- Moves the air that blows soap bubbles in a toy.
- Must build about 100 Pa at 9,000 rpm.
- Datum: the motor's rear face, on its axis.
- Shaft: 2 mm, knurled, ending 11 mm from the datum. It turns clockwise, seen from the inlet.
- Fan room: from 5 to 15.2 mm, level with the axis. Above and below, both end walls lean in by 0.6°. Its far wall has a 15 mm round inlet on the axis. The scroll's tongue stands 15 mm from the axis, the nearest point of the room's outer wall.
- It is pushed on by hand tool, without measuring, and must not rub.
- Air is damp and clean. A small motor drives it, so low weight helps.
- 100,000 a year.

The pressure sets the diameter. At 28 mm and 9,000 rpm the rim runs at 13.2 m/s, and half of ρu² is about 100 Pa. A 20 mm wheel would reach only half of that. The 28 mm wheel still leaves 1 mm at the tongue.

I mould it in polypropylene, which is light and doesn't mind damp. A 1.2 mm disc carries seven curved blades, 1.1 mm thick and 7.4 mm high, all in one half of the mould with 0.6° of draft. The wheel is 8.6 mm high in a room of 10.2, which leaves 0.8 mm at each end, and 0.65 mm at the top and bottom of the rim, where the walls lean in.

The hub has a blind bore of 1.94 mm, a press fit on the knurl, with a lead-in. It is 5.2 mm deep, so its floor stops on the shaft's end and sets the wheel's place without a gauge. The hub's rounded nose faces the inlet.

The model, in CadQuery:

```python
"""Impeller. z = 0 is the disc's back, 5.8 mm from the motor's rear face, and z points to the inlet.

MOTOR_X and FAN_X are places along the shaft, counted from a point 9 mm inside the motor's rear face.
"""

import math
import cadquery as cq

DRAFT, LEAST_DRAFT = 1, 0.6  # degrees: on moulded walls, and on ribs, bosses and bores
MOTOR_X = -16
MOTOR_L = 25
SHAFT_D = 2
MOTOR_SHAFT = (9, 11)
FAN_X = (14, 24.2)
FAN_D = 28
FAN_BLADES = 7
PRESS = 0.06
LEAD_IN = 0.4


def polar(radius, degrees):
    return cq.Vector(radius * math.cos(math.radians(degrees)), radius * math.sin(math.radians(degrees)))


def arc_slot(plane, start, middle, end, width):
    """A slot with round ends along the arc through three points."""
    arc = cq.Edge.makeThreePointArc(start, middle, end)
    centre = arc.arcCenter()

    def beside(point, distance):
        return point + (point - centre).normalized() * distance

    w = width / 2
    first = beside(start, w)
    return (
        plane.moveTo(first.x, first.y)
        .threePointArc(beside(middle, w), beside(end, w))
        .threePointArc(end + arc.tangentAt(1) * w, beside(end, -w))
        .threePointArc(beside(middle, -w), beside(start, -w))
        .threePointArc(start - arc.tangentAt(0) * w, first)
        .close()
    )


MOTOR_REAR = MOTOR_X + MOTOR_L


def press_bore(depth, tight=PRESS):
    """A blind bore that is pressed on a 2 mm shaft, with its lead-in at z = 0."""
    bore_r = (SHAFT_D - tight) / 2
    return (
        cq.Workplane("XZ")
        .polyline([(0, 0), (SHAFT_D / 2 + 0.25, 0), (bore_r, LEAD_IN), (bore_r, depth), (0, depth)])
        .close()
        .revolve(360, (0, 0), (0, 1))
    )


FAN_BACK = FAN_X[0] + 0.8

r, high, shaft_end = FAN_D / 2, FAN_X[1] - FAN_BACK - 0.8, MOTOR_REAR + MOTOR_SHAFT[1] - FAN_BACK
disc_top = cq.Workplane("XY", origin=(0, 0, 1.2))

hub = disc_top.circle(4.8 / 2).extrude(shaft_end, taper=DRAFT).faces(">Z").edges().fillet(1)
blade = arc_slot(disc_top, polar(5.4, 0), polar(9.5, 15), polar(r - 0.8, 36), 1.1).extrude(
    high - 1.2, taper=LEAST_DRAFT
)  # swept back

impeller = cq.Workplane("XY").circle(r).extrude(1.2).union(hub)
for k in range(FAN_BLADES):
    impeller = impeller.union(blade.rotate((0, 0, 0), (0, 0, 1), k * 360 / FAN_BLADES))
impeller = impeller.cut(press_bore(shaft_end))

result = impeller
```
